Five tactile switches and a one-line display sit behind the sloped panel of a laboratory bath, and this part covers them, marks the keys and is wiped with 70% ethanol. Measured from the centre of its recess (floor 80.5 x 55.5 mm, 0.25 mm deep), the 3.5 mm buttons are at (−28.5, −14.5), (−9.5, −8), (−9.5, −21), (9.5, −14.5) and (28.5, −14.5), the last being the start key; their tops stand 0.45 mm above the recess floor, they move 0.25 mm at 1.6 N, and the wall is open round them by 8 mm square, or 11.5 mm at the start key. The characters fill 60 x 6.6 mm centred at (0, 10), behind a clear pane of 71 x 19 mm; a key should need 2 to 3 N in all, and the yearly need is 3,000.

A single film without gaps round the keys is the easiest face to wipe, and polyester stands up to ethanol. It measures 80 x 55 mm with 4 mm corners, which leaves about 0.2 mm all round in the recess.

The buttons stand higher than a flat film's underside, so each key is a pillow raised 0.5 mm. That leaves 0.05 mm over the button, and the film doesn't hold the switch down. The pillows are 9.5 mm across, and 13 mm on the start key, to suit the openings behind them.

The film is formed hot over a plate and then trimmed. Thinner film would give softer keys, but 0.254 mm is the least our forming process takes. The small pillows are therefore stiff, an estimated 3.5 N, which misses the target. A 65 x 10 mm window leaves the characters clear, with the pane behind it.

The part in CadQuery (millimetres):

```python
"""Overlay."""

import cadquery as cq

FILM_W, FILM_H, FILM_R, FILM_T = 80, 55, 4, 0.254  # 10 mil film, the thinnest that can be formed
WINDOW_W, WINDOW_H, WINDOW_Y = 65, 10, 10.5
KEY_PITCH, KEY_Y, ARROW_Y, KEY_D, START_D, KEY_RISE = 19, -14.5, 6.5, 9.5, 13, 0.5
KEYS = [(-1.5 * KEY_PITCH, KEY_Y, KEY_D), (-KEY_PITCH / 2, KEY_Y + ARROW_Y, KEY_D), (-KEY_PITCH / 2, KEY_Y - ARROW_Y, KEY_D),
        (KEY_PITCH / 2, KEY_Y, KEY_D), (1.5 * KEY_PITCH, KEY_Y, START_D)]

window = (
    cq.Workplane("XY", origin=(0, WINDOW_Y, 0))
    .rect(WINDOW_W, WINDOW_H)
    .extrude(FILM_T)
    .edges("|Z")
    .fillet(0.5)  # the cutter rounds its corners
)
overlay = (
    cq.Workplane("XY")
    .rect(FILM_W, FILM_H)
    .extrude(FILM_T)
    .edges("|Z")
    .fillet(FILM_R)
    .cut(window)
)
for x, y, d in KEYS:  # embossed pillows
    pillow = cq.Workplane(obj=cq.Solid.makeCone(d / 2, d / 2 - KEY_RISE, KEY_RISE)).translate((x, y, 0))
    overlay = overlay.union(pillow.translate((0, 0, FILM_T))).cut(pillow)

result = overlay
```
